- Isolates a flight controller's motion sensor from rotors that turn at 27,000 to 41,000 rpm. One sits at each corner of the board.
- Datum: the top of a round seat, 4.8 mm across. A pillar rises from it, 3.0 mm thick at the foot and 5.5 mm high.
- A rigid plate is screwed down on the pillar's top and closes the space at 5.5 mm.
- The board is 1.0 mm thick, with its underside at 1.8 mm. Its corner has a 4 mm round opening, reached from outside through a 3.2 mm slot.
- The board must not touch pillar, seat or plate.
- In a fall the part sees about 250 g; the board and its parts weigh under 5 g.
- 80,000 a year.

The board has to float, yet stay put in a crash. A grooved silicone sleeve does both: the groove, 4 mm in diameter and 1 mm wide, holds the board, and flanges 5 mm across keep it off the seat and the plate.

The sleeve is 5.9 mm long when free. The plate closes it to 5.5, so it is squeezed by 0.4 and can't rattle. The bore is 3 mm, to fit the pillar, which leaves 0.5 mm of rubber between pillar and board.

That thin neck also makes assembly easy. Empty, it squeezes through the 3.2 mm slot. With the pillar inside it can no longer close up, so the board is locked in.

A split compression mould forms the groove, and the soft sleeve pulls off the plain pin that forms its bore. The end edges are bevelled by 0.2.

The part in CadQuery (millimetres):

```python
"""Damper. Stands on its post, round the pillar, and the plate squeezes it; the controller floats in the groove."""

import cadquery as cq

POST_TOP = 20.5
PILLAR_D, DAMPER_SQUEEZE = 3, 0.4  # a pillar rises through each damper, and the plate is screwed down on it
FC_T = 1
FC_Z = 22.3
FC_SEAT = 4
DAMPER_D = 5
PLATE_Z = 26

r, low, high, top = DAMPER_D / 2, FC_Z - POST_TOP, FC_Z + FC_T - POST_TOP, PLATE_Z - POST_TOP + DAMPER_SQUEEZE

result = (
    cq.Workplane("XZ")
    .polyline([(PILLAR_D / 2, 0), (r - 0.2, 0), (r, 0.2), (r, low), (FC_SEAT / 2, low), (FC_SEAT / 2, high), (r, high), (r, top - 0.2), (r - 0.2, top), (PILLAR_D / 2, top)])
    .close()
    .revolve(360, (0, 0, 0), (0, 1, 0))
)
```
